Draw the worm that pulls corks 38 to 49 mm long from an 18.5 mm bore, with up to 500 N on a stuck one. It is fixed for good to a hinge plate 1.8 mm thick that turns on a pin: from the pin, with x along the worm and y outward, the plate offers a ledge at y = 2.6 from x = 6.5 to 11.1, where it rounds off, with an end wall at 6.5 and a 0.5 mm radius in the corner between them, and its outer edge is at y = 5.3. Folded, the worm lies in a cutout with 4 mm free behind the plate's middle and 5.2 mm in front; a spring limits it to y = -3.5, and the space ends 44 mm from the pin. It gets wet with wine, and 50,000 are needed a year.

Wire that fills the ledge, 5.3 - 2.6 = 2.7 mm, sits flush with the plate's outer edge. The pull line lies 3.47 mm from the tail's axis, so 500 N bends the neck at 500 x 3.47 / 1.93 = 900 MPa and adds 90 MPa of tension. That needs spring-tempered 420 stainless, which is then at about 0.7 of yield.

The wire is coiled soft, welded to the plate, then hardened and tempered with it. The weld and the tight bend beside it, where the stress is higher, still have to be tested.

The coil climbs at 27°, so the bend turns 63°, at a centreline radius of 4.5 mm from x = 11.1, where the ledge rounds off, and round 2.7 mm wire runs smoothly into the coil. A full 90° would meet the coil in a kink and need oval wire there, 2.7 by 2.4 mm, which coiled round wire cannot give.

The worm is right-handed, 7.6 mm across with an open core, and fits the cutout. Its 3.5 turns at 7.8 mm pitch make 27 mm, which grips well but does not pierce a 38 mm cork.

The last half turn is ground to a needle, so that it enters the cork easily. The tail's end has a 0.5 mm chamfer, which clears the radius in the ledge's corner.

The part in CadQuery (millimetres):

```python
"""Corkscrew."""

import math

import cadquery as cq

TOOL_T = 1.8
BACK_SPINE = 5.3
WIRE_D, WORM_R = 2.7, 2.45  # the tail's wire, and the coil's radius to the middle of the wire
WORM_PITCH, WORM_TURNS = 7.8, 3.5
WORM_L = WORM_TURNS * WORM_PITCH
CLIMB = math.atan(WORM_PITCH / (2 * math.pi * WORM_R))
BEND_R = WORM_R / (1 - math.sin(CLIMB))  # brings the tail's wire onto the coil, already climbing with it
TAIL_FROM, TAIL_TO, TAIL_CHAMFER = 6.5, 11.1, 0.5
TAIL_Y, TAIL_Z = BACK_SPINE - WIRE_D / 2, (WIRE_D - TOOL_T) / 2  # flush with the plate's outer edge and rear face
WORM_BASE = cq.Plane(
    origin=(TAIL_TO + BEND_R * math.cos(CLIMB), TAIL_Y - WORM_R * math.sqrt(2), TAIL_Z),
    xDir=(0, 1, 1),
    normal=(1, 0, 0),
)
POINT_AT = WORM_L - WIRE_D / 2 - 0.1  # an outer and an inner cone meet here, and draw the last half turn out to a needle
CONE_ANGLE, CONE_W = 60, 1.4
CONE_H = CONE_W * math.tan(math.radians(CONE_ANGLE))

start = cq.Plane(origin=(TAIL_TO, TAIL_Y, TAIL_Z), xDir=(0, 0, 1), normal=(1, 0, 0))
into_coil = BEND_R / math.sqrt(2)  # along both axes of the start plane
tail = (
    cq.Workplane(start)
    .circle(WIRE_D / 2)
    .extrude(TAIL_FROM - TAIL_TO)
    .faces("<X")
    .edges()
    .chamfer(TAIL_CHAMFER)
)
bend = (
    cq.Workplane(start)
    .circle(WIRE_D / 2)
    .revolve(90 - math.degrees(CLIMB), (into_coil, into_coil, 0), (0, 2 * into_coil, 0))
)

coil = cq.Wire.makeHelix(WORM_PITCH, WORM_L, WORM_R).moved(cq.Location(WORM_BASE))
worm = (
    tail.union(bend)
    .faces("%PLANE")
    .faces(">X")
    .wires()
    .toPending()
    .sweep(cq.Workplane(obj=coil), isFrenet=True)
)

point = cq.Plane(
    origin=WORM_BASE.toWorldCoords((WORM_R, 0, POINT_AT)), xDir=WORM_BASE.xDir, normal=WORM_BASE.yDir * -1
)
cones = (
    cq.Workplane(point)
    .polyline([(0, 0), (CONE_W, -CONE_H), (CONE_W, 2 * WIRE_D), (-CONE_W, 2 * WIRE_D), (-CONE_W, -CONE_H)])
    .close()
    .revolve(360, (-WORM_R, 0, 0), (-WORM_R, 1, 0))
)

result = worm.cut(cones)
```
